Behind a rover's bumper, each of two sliding stays works a pair of switches. This part holds one pair to the frame. Datum: the rear face of the steel cross tube in front, on the pair's centre line.

- Both switches sit on one level face, 12 mm above the tube's lower edge. The tube is 40 high.
- Safety switch: two M4 screws on the centre line, 14 and 34 behind the tube. It is 16 thick.
- Microswitch: two M3 screws, one 45.1 behind and 11.1 to one side, the other 55.4 behind and 11.1 to the opposite side. It is 10.3 thick.
- A moving flag comes to rest 60 behind the tube.
- A nut beside the pair reaches to 32 from the centre line.
- The stay pushes the safety switch sideways; allow 50 N.
- The switches must keep their place to the stay, whose guide sits in a hole of the tube, 48 to one side.
- Needed: 2 a year.

Both switches share one level face and the load runs along it, so a flat plate does the job without a fold. It is laser cut from 4 mm S235, the same steel as the tube, and its square front edge is welded on.

The thickness comes from the threads: 4 mm gives the M4 screws one diameter of engagement and the M3 screws a little more. No nuts are needed underneath. The sideways 50 N acts 24 mm from the weld, only 1.2 N·m on a section 50 mm wide.

The plate is 59.5 mm long, which ends it 0.5 mm short of the flag. Its 25 mm half width leaves 7 mm to the neighbouring nut. Welding can pull the plate out of place, and a tap only follows the hole it finds. So the blank is cut without holes, and all four are drilled and tapped afterwards, 3.3 mm for M4 and 2.5 mm for M3, in a jig that sits in the tube's hole for the stay's guide.

The model, in CadQuery:

```python
"""Switch lug.

The origin lies on the underside, midway between the microswitch's screws. y points to the rear; the tube's rear face is at y = -50.25.
"""

import cadquery as cq

HALF_L = 530
TUBE = 20
IN_L = HALF_L - TUBE
BASE_T = 4
SWITCH_HOLES = [(-11.1, -5.15), (11.1, 5.15)]
PLUNGER_TIP = 9.75
FLAG_X = -450
CAM_X = -486
SAFETY_HOLES = [(-10, 0), (10, 0)]

y0 = -IN_L - FLAG_X + PLUNGER_TIP
y1 = PLUNGER_TIP - 0.5

result = (
    cq.Workplane("XY")
    .moveTo(0, (y0 + y1) / 2)
    .rect(50, y1 - y0)
    .extrude(BASE_T)
    .edges("|Z")
    .edges(">Y")
    .fillet(4)
    .pushPoints(SWITCH_HOLES)
    .circle(3 / 2)
    .cutBlind(BASE_T)
    .pushPoints([(0, CAM_X + x - FLAG_X + PLUNGER_TIP) for x, _ in SAFETY_HOLES])
    .circle(4 / 2)
    .cutBlind(BASE_T)
)
```
